- Upright shaft of a fertiliser spreader: a belt turns it, and it drives a throwing disc below and a stirrer's reducer above.
- Datum: underside of the lower bearing; heights in mm.
- Two 698 bearings (8 x 19 x 6) at 0 to 6 and 16 to 22, each held from outside by a 0.7 mm E-clip of size 6. An 8 mm lip seal runs at 24 to 31.
- Reducer input: 8 mm bore with a flat 3 mm from the axis, from 38.5 up.
- Pulley: 8 H7 bore, belt at -9, M4 set screw at -18.5. It must slide on by hand after the bearings are fitted.
- Disc: 8.2 bore, underside at -45. It is pushed up against a 3 mm cross pin at -33.5 by a washer and M6 lock nut.
- 1,100 rpm, 2 N m peak, belt pull 140 N.
- Corrosive dust; 3,000 a year.

Corrosive dust and a running seal call for stainless, and 303 turns well. The shaft is 118 mm long, turned from both ends, then ground.

One diameter won't do. The bearings need 8.008 mm to sit tight, but a pulley forced over that would push its load through the balls. Below the lower clip the shaft is therefore 7.98 mm, and the pulley slides on. A flat 0.5 mm deep takes its set screw, so a raised burr can't lock the pulley on.

The clip grooves, 6 mm across, are the weak sections. At the lower one, whose top edge is 9.05 mm from the belt's middle, the belt bends the shaft by 140 x 9.05 / 21.2 = 60 MPa. If the stirrer jams, 2 N m twists it to 47 MPa. Both are modest for 303.

The lower end is 6 mm for the lock nut, with its shoulder 1 mm above the disc's underside. The washer so presses on the disc and holds it against the cross pin. At the top, a flat 10 mm long and 1 mm deep drives the reducer.

The part in build123d (millimetres):

```python
"""Spindle. The datum, the underside of the lower bearing, is at z = 188."""

from collections import namedtuple
from build123d import *

BACK = (-1, 0, 0)
CARRIER_Z = 186
CARRIER_T = 2
CASING_Z = CARRIER_Z + CARRIER_T
BELT_Z = 179
PULLEY_SCREW = -9.5
SPINDLE_D, SPINDLE_Z, SPINDLE_SHOULDER = 8, (118, 236), 144
SPINDLE_BEARING = (8, 19, 6)
SPINDLE_BEARING_Z = (CASING_Z, 204)
SPINDLE_SEAT, ECLIP_T = SPINDLE_D + 0.008, 0.7  # m5 in the bearings
SPINDLE_SLIP = SPINDLE_D - 0.02  # f6 below the lower clip: the pulley's H7 bore slides on by hand
ECLIP_Z = (CASING_Z - ECLIP_T, SPINDLE_BEARING_Z[1] + SPINDLE_BEARING[2])
PIN_D, PIN_Z = 3, (154.5, 266)
DRIVE_FLAT = (10, 1)
Bore = namedtuple("Bore", "at along d depth kind", defaults=["drill"])  # kind: drill, ream or tap


def outline(points, r=0):
    with BuildSketch() as sketch:
        Polygon(*points, align=None)
        if r:
            fillet(sketch.vertices(), r)
    return sketch.face()


def oblong(w, h, r=0, at=(0, 0)):
    return outline([(at[0] + x * w / 2, at[1] + y * h / 2) for x, y in ((-1, -1), (1, -1), (1, 1), (-1, 1))], r)


def span(x0, x1, y0, y1, r=0):
    return oblong(abs(x1 - x0), abs(y1 - y0), r, ((x0 + x1) / 2, (y0 + y1) / 2))


def pad(sketch, z0, z1, draft=0, on=Plane.XY, mode=Mode.ADD):
    """Extrudes a sketch from z0 to z1 of a plane; with draft it narrows toward z1."""
    face = Pos(Z=z0) * sketch
    face = face if face.normal_at().Z * (z1 - z0) > 0 else -face
    return extrude(on * face, amount=abs(z1 - z0), taper=draft, mode=mode)


def pocket(sketch, z0, z1, draft=0, on=Plane.XY):
    return pad(sketch, z0, z1, draft, on, Mode.SUBTRACT)


def turned(profile, at=Location(), mode=Mode.ADD):
    """Revolves (radius, height) points about the z axis of a place."""
    return revolve(at * (Plane.XZ * outline(profile)), Axis(at.position, Plane(at).z_dir), mode=mode)


def rod(at, along, d, length):
    return Solid.make_cylinder(d / 2, length, Plane(at, z_dir=along))


def drill(bores):
    add([rod(b.at, b.along, b.d, b.depth) for b in bores], mode=Mode.SUBTRACT)


SPINDLE_BORES = [Bore((SPINDLE_D / 2, 0, PIN_Z[0]), BACK, PIN_D, SPINDLE_D + 2)]
SPINDLE_PROFILE = [(2.3, SPINDLE_Z[0]), (3, SPINDLE_Z[0] + 0.7), (3, SPINDLE_SHOULDER), (3.5, SPINDLE_SHOULDER), (SPINDLE_SLIP / 2, SPINDLE_SHOULDER + 1)]
SPINDLE_FLAT = (BELT_Z + PULLEY_SCREW, 6, 0.5)

z, width, depth = SPINDLE_FLAT
with BuildPart() as spindle:
    turned([(0, SPINDLE_Z[0]), *SPINDLE_PROFILE, (SPINDLE_SLIP / 2, ECLIP_Z[0]), (SPINDLE_SEAT / 2, ECLIP_Z[0]),
            (SPINDLE_SEAT / 2, SPINDLE_Z[1] - 1.5), (SPINDLE_D / 2 - 0.7, SPINDLE_Z[1]), (0, SPINDLE_Z[1])])
    for groove in ECLIP_Z:  # DIN 6799 size 6
        turned([(3, groove - 0.05), (5, groove - 0.05), (5, groove + ECLIP_T + 0.05), (3, groove + ECLIP_T + 0.05)], mode=Mode.SUBTRACT)
    pocket(span(SPINDLE_D / 2 - depth, 9, -9, 9), z - width / 2, z + width / 2)
    pocket(span(SPINDLE_D / 2 - DRIVE_FLAT[1], 9, -9, 9), SPINDLE_Z[1] - DRIVE_FLAT[0], SPINDLE_Z[1])
    drill(SPINDLE_BORES)

result = spindle.part
```
